A bare 1.2 mm wire that seals and cuts shrink film needs a backing that insulates it, while a flat silicone sponge 16 mm wide presses from above with up to 60 N on each 59 mm and sinks 1.5 mm below the wire's top. The backing lies in two aluminium seats, 531 and 413 mm long, as 16 pieces a machine or 4,800 a year; each seat is 10.2 mm wide and 6.5 mm deep, has an open slot 7.6 mm wide along its floor, and takes a brass-tipped M4 screw through one wall every 59 mm, 3 mm above the floor. Measured from the seat's floor and the wall opposite the screws, the wire's underside is 9.3 mm up and its axis 5 mm across; it carries 36 A in pulses of 1.5 s, heats by up to 450 K and grows 3.6 mm lengthwise.

Steatite insulates the live wire from the aluminium and stands its heat. The section is constant, so one die extrudes it, and the pieces are cut and fired. Each is 58.5 mm long: short pieces stay straight in the kiln, each gets its own screw, and 0.5 mm is left at every joint.

The groove is 1.6 mm wide, so the wire can slide as it grows, and 0.7 mm deep, so the wire stands 1.2 - 0.7 = 0.5 mm proud. The crest is only 3.6 mm across and its flanks fall away over 3 mm. The sponge sinks 1 mm past the crest and so bears on a strip about 6 mm wide; a flat top would spread the same force over 10 mm and press the film less.

Below the flanks the sides are upright for 6.5 mm, which gives the screw a flat face to press on. The lower edges are chamfered 0.5 mm.

The model, in build123d:

```python
"""Ceramic. Its ridge gathers the rubber's pressure on the wire.

x runs along the wire from the middle of the piece. z = 0 is the seat's floor, and y = 0 the wire's axis, 5 mm from the wall opposite the screws.
"""

import math
from build123d import *

X = Vector(1, 0, 0)
Y = Vector(0, 1, 0)
DECK = 850
SEAL_Z = 880
WIRE_D = 1.2
CERAMIC_PITCH = 59
CERAMIC_GAP = 0.5
CERAMIC, CERAMIC_Z = 10, 19.5
CERAMIC_GROOVE, CERAMIC_CREST, CERAMIC_SHOULDER = 1.6, 3.6, 7


def outline(*corners):
    """A closed outline through corners (u, v), or (u, v, radius) where it is rounded."""
    points = [Vector(*corner[:2]) for corner in corners]
    edges, ends = [], []
    for k, corner in enumerate(corners):
        here, radius = points[k], sum(corner[2:])
        back, on = (points[k - 1] - here).normalized(), (points[(k + 1) % len(points)] - here).normalized()
        half = math.radians(back.get_angle(on)) / 2
        ends.append([here + way * radius / math.tan(half) for way in (back, on)])
        if radius:
            crown = here + (back + on).normalized() * radius * (1 / math.sin(half) - 1)
            edges.append(Edge.make_three_point_arc(ends[k][0], crown, ends[k][1]))
    edges += [Edge.make_line(a[1], b[0]) for a, b in zip(ends, ends[1:] + ends[:1]) if (b[0] - a[1]).length > 1e-6]
    face = Face(Wire(edges))
    return face if face.normal_at().Z > 0 else -face


def symmetric(*side):
    """An outline from the corners of its right half."""
    return outline(*side, *[(-u, v) for u, v in reversed(side)])


def prism(sketch, axis, start, end, mode=Mode.ADD):
    plane = Plane.YZ if axis == X else Plane.XZ if axis == Y else Plane.XY
    low, high = sorted((start, end))
    add(extrude(Pos(axis * low) * plane.location * sketch, high - low, dir=axis, mode=Mode.PRIVATE), mode=mode)


def plain(sketch, axis, start, end):
    """A piece that is one extrusion: a cut plate or a sawn section."""
    with BuildPart() as p:
        prism(sketch, axis, start, end)
    return p.part


half, long, floor = CERAMIC / 2, CERAMIC_PITCH - CERAMIC_GAP, SEAL_Z - WIRE_D - DECK - CERAMIC_Z
ridge = (half, CERAMIC_SHOULDER), (CERAMIC_CREST / 2, CERAMIC), (CERAMIC_GROOVE / 2, CERAMIC), (CERAMIC_GROOVE / 2, floor)

result = plain(symmetric((half - 0.5, 0), (half, 0.5), *ridge), X, -long / 2, long / 2)
```
